- Carries one downward-looking infrared sensor that warns a robot vacuum of stairs. Five sit round its rim.
- Datum: the middle of the holder's lower face, 19 mm above the floor.
- It stands in a chassis window that tapers by 1 degree: 20.1 by 7.3 at the datum, 20.4 by 7.6 at 8 above it. The window's collar ends 7 above the datum and must stop the holder.
- The sensor board, 17 wide and 1 thick, stands upright in it. Emitter and phototransistor sit side by side on one face, 10.4 apart.
- Each looks down through its own dark, infrared-passing pane, 7.4 by 4 by 1, which must not stand proud.
- Light must not pass from emitter to phototransistor inside.
- Dust and damp from below.
- 250,000 a year.

Stray light decides the shape. If the emitter shines straight across, the sensor sees a floor that isn't there. So I mould the holder in black ABS with a room for each element and a wall 1.4 thick between them. The upright board stands in a slot across both rooms and all but touches the wall's end, with 0.14 between at the top and 0.08 at the foot, and its lower edge stays 0.25 above the rooms' floor. Behind it 0.11 stays open at the top and 0.05 at the foot, which light reaches round the board's ends. Light can creep through all three slits, so the board closes the divide only with a bead of black glue, laid down the wall's end, across the slot's floor and up the slot's far wall there before the board goes in.

Each room has a floor with a hole of 3.1 under its element, the two 10.4 apart. Below the floor, separate seats 1.2 deep take the panes, which end up 0.2 inside the face, safe from scratches. One shared pane would carry light sideways past the wall.

The outside leans by 1 degree like the window, so the holder wedges in with about 0.1 of play for the glue. A lip 14 wide on one side lands on the chassis's collar and sets the height. All of it can be formed from above and below, without slides.

CAD program (build123d, mm):

```python
"""Cliff holder, of opaque black ABS. The origin is the middle of its lower face, z is up, and the lip lies toward -y."""

from build123d import *

ADD = Mode.ADD
CUT = Mode.SUBTRACT
SIDES = (1, -1)


def pairs(*points):
    """Each point, and its twin on the left."""
    return [(side * x, y) for x, y in points for side in SIDES]


DRAFT = 1.0
LEAST_DRAFT = 0.6
VESTIGE = 0.6  # room beside a cover or pane for what is left of its gate
LENS_L = 20
LENS_W = 7.2
LENS_H = 7
PANE, PANE_X, PANE_SEAT, CLIFF_FLOOR = (7.4, 4, 1), 4.8, 1.2, 2.2
SENSOR_OPTICS = 5.2


def discs(points, diameter):
    with BuildSketch() as sketch:
        with Locations(*points):
            Circle(diameter / 2)
    return sketch.sketch


def slabs(points, width, length, radius=0):
    with BuildSketch() as sketch:
        with Locations(*points):
            RectangleRounded(width, length, radius) if radius else Rectangle(width, length)
    return sketch.sketch


def slab(x0, x1, y0, y1, radius=0):
    return slabs([((x0 + x1) / 2, (y0 + y1) / 2)], abs(x1 - x0), abs(y1 - y0), radius)


def outline(*corners):
    """A polygon; a third number rounds that corner."""
    with BuildSketch() as sketch:
        Polygon(*[corner[:2] for corner in corners], align=None)
        for x, y, radius in (corner for corner in corners if len(corner) == 3):
            fillet(sketch.vertices().sort_by_distance((x, y, 0))[0], radius)
    return sketch.sketch


def symmetric(*corners):
    """An outline from its right half."""
    return outline(*corners, *[(-corner[0], *corner[1:]) for corner in reversed(corners)])


def drafted(sketch, start, end, angle=DRAFT, plane=Plane.XY, blend=0):
    """Solids that stand on the sketch at the height start and narrow on their way to end, where blend rounds their edges."""
    base, way, solids = plane.offset(start), plane.z_dir * (1 if end > start else -1), []
    for face in sketch.faces():
        with BuildPart() as block:
            extrude(base * face, amount=abs(end - start), dir=way)
            if angle:
                walls = block.faces().filter_by(lambda wall: abs(wall.normal_at().dot(way)) < 0.5)
                draft(walls, Plane(base.origin, z_dir=way), angle)
            if blend:
                fillet(block.faces().sort_by(Axis(base.origin, way))[-1].edges(), blend)
        solids += block.solids()
    return solids


def taper(sketch, start, end, mode=ADD, angle=DRAFT, plane=Plane.XY, blend=0):
    """Extrudes a sketch with draft."""
    add(drafted(sketch, start, end, angle, plane, blend), mode=mode)


def prism(sketch, start, end, mode=ADD, plane=Plane.XY):
    """Extrudes a sketch from one height to another."""
    extrude(plane.offset(start) * sketch, amount=end - start, dir=plane.z_dir, mode=mode)


(length, width, _), end, side, radius = PANE, LENS_L / 2 - 1, LENS_W / 2 - 0.95, 0.5
with BuildPart() as rooms:
    taper(symmetric((0.7, 1.4), (0.7, -side, radius), (end, -side, radius), (end, side, radius)), LENS_H + 1.2, CLIFF_FLOOR, angle=LEAST_DRAFT)
    fillet(rooms.edges().group_by(Axis.Z)[0].filter_by(lambda edge: abs(edge.center().X) > 0.1 or edge.length > end), radius - 0.1)
with BuildPart() as holder:
    taper(slabs([(0, 0)], LENS_L + 0.28, LENS_W + 0.28, 1.1), LENS_H + 1.2, 0)
    prism(slab(-7, 7, -LENS_W / 2 - 1.8, -LENS_W / 2 + 0.5), LENS_H, LENS_H + 1.2)
    add(rooms.part, mode=CUT)
    prism(slabs(pairs((PANE_X, 0)), length + 0.2, width + 0.2, 0.6) + slabs(pairs((PANE_X, -width / 2)), 2.4, 2 * VESTIGE), 0, PANE_SEAT, CUT)
    prism(discs(pairs((SENSOR_OPTICS, -0.3)), 3.1), 0, CLIFF_FLOOR, CUT)

result = holder.part
```
